- 240,000 a year, forty to each cycloidal reducer.
- Job: the rolling tooth between the fixed case and two lobed discs that lie side by side.
- Seat: an open groove in the case, 6 mm in diameter and 22 mm long, measured from one end stop to the other. The stops are bearing rings.
- The pin should turn in its groove. Play there adds to the reducer's backlash, so keep it to a few thousandths.
- Load: up to about 3.3 kN from one disc in an emergency stop, reversing when the drive reverses.
- Greased; slid in endwise by hand.

Rolling contact under 3.3 kN asks for a hard, round, smooth cylinder. 100Cr6 hardens right through at this diameter, so grinding cannot break through a hard skin. At 240,000 a year the blank is cropped from wire and squared in one blow, with almost no scrap. After hardening it is ground centreless and on both ends.

The diameter is 5.997 mm, which leaves 0.003 mm in the groove: enough to turn, little enough for backlash. Sorting by diameter then matches pins to the measured case. One pin serves both discs. At 21.8 mm long it has 0.2 mm between the end stops. A 0.3 mm chamfer at each end helps it into the groove and keeps a sharp edge off the bearing rings. Both ends are alike, so it cannot go in the wrong way round.

The part in FreeCAD (millimetres):

```python
"""Ring pin."""

import FreeCAD as App
import Part
from FreeCAD import Vector

PIN_D = 6
STAGE_W = 11
END_PLAY = 0.1
DISC_W = STAGE_W - END_PLAY
PIN_L, PIN_CHAMFER = 2 * DISC_W, 0.3
PIN_PLAY = 0.003

pin = Part.makeCylinder((PIN_D - PIN_PLAY) / 2, PIN_L, Vector(0, 0, -PIN_L / 2))
rims = [e for e in pin.Edges if isinstance(e.Curve, Part.Circle)]
pin = pin.makeChamfer(PIN_CHAMFER, rims)

result = pin
Part.show(result)
```
